On a robot's white forearm a dark inlay ends at the twist joint above the wrist, and this piece carries the pattern on over the back of the turning cuff. The cuff's sections are ellipses with half widths of 32.3 mm across and 32.3 mm toward the back at its upper end, 30 and 28.5 at 45 mm below that end, and 27.5 and 22.5 at 90 mm below. The forearm above stands still, 0.8 mm from the cuff's end, while the cuff turns by 80° each way; sleeves and visitors' hands brush past, and 100 pieces a year are wanted for both arms.

This is a thin decorative skin, and it must not foul the joint. It begins 2 mm below the cuff's end, so it stays clear of the fixed forearm at every angle, and runs down to 54 mm. It is widest, 34 mm, at 30 mm down and narrows toward the hand. Corners are rounded by 8 mm.

At 1.6 mm along the middle, and about 1.35 mm at the widest edges, it stands out just enough to look inlaid, and sleeves slide over it. The back follows the cuff's taper and curve with 0.12 mm for glue, so it can be bonded without screws into the thin cuff.

A ring, 20 mm outside and 14 mm inside, sits 34 mm down as a focus for the pattern. It is flat, so it stands about 0.9 mm above the plate along the middle and more at the sides. It grows out of the plate, so there is no second part to align.

Sintered PA12 needs no tool for this curved shape. It is painted black.

The model, in CadQuery:

```python
"""Cuff inset. It carries the forearm's inset on toward the back of the hand."""

import math
import cadquery as cq

BOND = 0.12  # glue line under a plate
THICK = 1.6
CUFF_INSET, CUFF_RING_Z, CUFF_RING_D = ((14, -2), (17, -30), (11, -54)), -34, 20
CUFF = ((-120, 27, 20), (-90, 27.5, 22.5), (-45, 30, 28.5), (0, 32.3, 32.3))  # z, half width, half depth


def symmetric(points):
    """A whole outline from its half at +x."""
    return [*points, *((-x, v) for x, v in reversed(points) if x)]


def running(steps):
    """The distance along at the start and after each step."""
    marks = [0]
    for step in steps:
        marks.append(marks[-1] + step)
    return marks


def arch(z, x, y, count=12):
    """Points at even steps round the back half of an elliptic section."""
    turns = [k * math.pi / 200 for k in range(201)]
    fine = [cq.Vector(x * math.cos(t), y * math.sin(t), z) for t in turns]
    run = running((b - a).Length for a, b in zip(fine, fine[1:]))
    points = [fine[0]]
    for k in range(1, count):
        s = run[-1] * k / count
        i = sum(mark <= s for mark in run) - 1
        points.append(fine[i] + (fine[i + 1] - fine[i]) * ((s - run[i]) / (run[i + 1] - run[i])))
    return [*points, fine[-1]]


def section(points):
    """The closed curve through an arch's points, square to the middle plane at both ends."""
    step = ((points[1] - points[0]).Length + (points[-1] - points[-2]).Length) / 2
    edge = cq.Edge.makeSpline(
        points,
        tangents=[cq.Vector(0, step, 0), cq.Vector(0, -step, 0)],
        parameters=[float(k) for k in range(len(points))],
        scale=False,
    )
    return cq.Wire.assembleEdges([edge, cq.Edge.makeLine(points[-1], points[0])])


def curve(rows, steps):
    """A smooth curve through rows that never overshoots them: a function of the way along it."""
    marks = running(steps)
    rates = [[(v - u) / h for u, v in zip(a, b)] for a, b, h in zip(rows, rows[1:], steps)]
    slopes = [
        rates[0],
        *([2 * p * q / (p + q) if p * q > 0 else 0 for p, q in zip(a, b)] for a, b in zip(rates, rates[1:])),
        rates[-1],
    ]

    def at(s):
        k = min(max(sum(mark <= s for mark in marks) - 1, 0), len(steps) - 1)
        t, h = min(max((s - marks[k]) / steps[k], 0), 1), steps[k]
        return [
            (1 + 2 * t) * (1 - t) ** 2 * a + t * (1 - t) ** 2 * h * p + t * t * (3 - 2 * t) * b + t * t * (t - 1) * h * q
            for a, b, p, q in zip(rows[k], rows[k + 1], slopes[k], slopes[k + 1])
        ]

    return at


def even(rows, count):
    """Rows at even steps along the body's outline: a loft through uneven sections bulges."""
    steps = [math.hypot(b[0] - a[0], max(abs(v - u) for u, v in zip(a[1:], b[1:]))) for a, b in zip(rows, rows[1:])]
    along = curve(rows, steps)
    return [along(k * sum(steps) / (count - 1)) for k in range(count)]


# The back half of the cuff
half = cq.Workplane(obj=cq.Solid.makeLoft([section(arch(*row)) for row in even(CUFF, 2 * len(CUFF) + 2)]))

# A plate that lies on the cuff
plate = (
    cq.Workplane("XZ")
    .polyline(symmetric(CUFF_INSET))
    .close()
    .extrude(-60)
    .edges("|Y")
    .fillet(8)
    .intersect(half.translate((0, BOND + THICK, 0)))
    .cut(half.translate((0, BOND, 0)))
)

# The plane that touches the cuff's back at the ring's centre
ray = cq.Edge.makeLine(cq.Vector(0, 1, CUFF_RING_Z), cq.Vector(0, 400, CUFF_RING_Z))
point = max((v.Center() for v in ray.intersect(half.val()).Vertices()), key=lambda p: p.y)
normal = half.faces(">Y").val().normalAt(point)
seat = cq.Plane(origin=point, xDir=(-1, 0, 0), normal=normal)

r = CUFF_RING_D / 2
ring = (
    cq.Workplane(seat)
    .workplane(offset=-2)
    .circle(r)
    .circle(r - 3)
    .extrude(4.6)
    .edges("%CIRCLE")
    .fillet(0.8)
    .cut(half.translate((0, 1, 0)))
)

result = plate.union(ring, clean=False)
```
